Five leads leave a motor's winding through a slot in its housing. This piece holds them there, so that no slack can sink toward the turning rotor.

- Datum: middle of the slot, at the housing's outer face.
- Slot: 40 long across the motor, 14 wide, with round ends. The wall is 10.7 thick in the middle and 13 near the ends.
- Leads: three of 4 mm at x = -9, 0 and 9; two of 1.4 mm at x = -15, 2.5 to each side of the centre line.
- Above the face is open room inside a connector housing.
- Load: the leads' own spring and vibration. It is pushed in from outside by hand.
- Winding heat up to 150 °C.
- 3,000 a year.

The piece has to grip soft leads at up to 150 °C and go in by hand. Silicone stays elastic at that heat, and one pressing in a shut mould gives the whole shape.

The body is 40.3 x 14.3, so the slot squeezes it by 0.3 mm. The holes are exactly as wide as the leads, 4 and 1.4, and that squeeze closes them on the insulation. No clip or tie is needed.

It reaches 14 mm down, past the wall even at its thickest, so no lead can rub on the metal edge. A 1 mm chamfer at the lower end starts it in the slot. A rim 2 mm wide and 2 mm thick stops it at the outer face and keeps it from falling through toward the rotor.

The part in CadQuery (millimetres):

```python
"""Lead bush. Grips each lead of the winding where it passes the housing's wall, so that no slack can sink toward the rotor; z = 0 is under its rim."""

import cadquery as cq

LEAD_IN = 0.5  # half the chamfer at the lower end
BUSH_W = 40
BUSH_L = 14
BUSH_H, BUSH_RIM, BUSH_FIT = 14, 2, 0.3
PHASE_D = 4
THIN_D = 1.4
PHASE_HOLES = {"V": -9, "U": 0, "W": 9}
SENSOR_HOLE_X, SENSOR_HOLE_PITCH = -15, 5

rim = (
    cq.Workplane("XY")
    .slot2D(BUSH_W + 2 * BUSH_RIM, BUSH_L + 2 * BUSH_RIM)
    .extrude(BUSH_RIM)
)

bush = (
    cq.Workplane("XY")
    .slot2D(BUSH_W + BUSH_FIT, BUSH_L + BUSH_FIT)
    .extrude(-BUSH_H)
    .faces("<Z")
    .edges()
    .chamfer(2 * LEAD_IN)
    .union(rim)
    .faces(">Z")
    .workplane(origin=(0, 0, 0))
    .pushPoints([(x, 0) for x in PHASE_HOLES.values()])
    .hole(PHASE_D)
    .faces(">Z")
    .workplane(origin=(0, 0, 0))
    .pushPoints([(SENSOR_HOLE_X, side * SENSOR_HOLE_PITCH / 2) for side in (1, -1)])
    .hole(THIN_D)
)

result = bush
```
